Two windings of a 220 V motor cross at each end of the core, one outside the other. This part keeps them electrically apart.

- Inner winding: its end turns form a ring, 44.6 mm across outside.
- Outer winding: already in place when this part goes in; the inner winding follows.
- Both rings of wire stand from 3.8 to 10.2 mm beyond the core's end.
- Slot insulation stands out 2.5 mm from the core; connecting leads cross 11.5 mm from it.
- The winding may reach 120 °C, and is laced and varnished as a whole.
- 60,000 are needed yearly.

The wire rings are 6.4 mm high, and the free room between slot insulation and leads is 9 mm. A band 8 mm wide fits that room and stands past the wire on both edges, so the two windings can't touch round an edge.

It is polyester film, 0.25 mm thick: enough insulation for mains voltage, yet thin enough to cost the outer winding little room. The strip is cut on a steel-rule die and curled hot to 44.6 mm inside, so that it hugs the inner winding. Its ends overlap, which leaves no open seam and lets it adapt to the wire's real size. Lacing and varnish hold it, so it needs no tabs or holes.

CAD program (build123d, mm):

```python
"""Phase band. It parts the end turns of the two windings. Its ends overlap, and are drawn as one thickness.

z = 0 is the edge toward the core, 2.8 mm beyond the core's end; Z points away from the core."""

from build123d import *

FILM = 0.25  # polyester, class B
BUNDLE_W = 4
AUXILIARY_R = 20.3  # the inner layer of end turns; then the phase band, then the outer layer
PHASE_BAND_R = AUXILIARY_R + BUNDLE_W / 2
BAND_W = 8
bore = 2 * PHASE_BAND_R
outer = 2 * (PHASE_BAND_R + FILM)
width = BAND_W
edge = 0

with BuildPart() as ring:
    with BuildSketch():
        Circle(outer / 2)
        Circle(bore / 2, mode=Mode.SUBTRACT)
    extrude(amount=width)
    if edge:
        chamfer(ring.edges().filter_by(GeomType.CIRCLE), edge)

result = ring.part
```
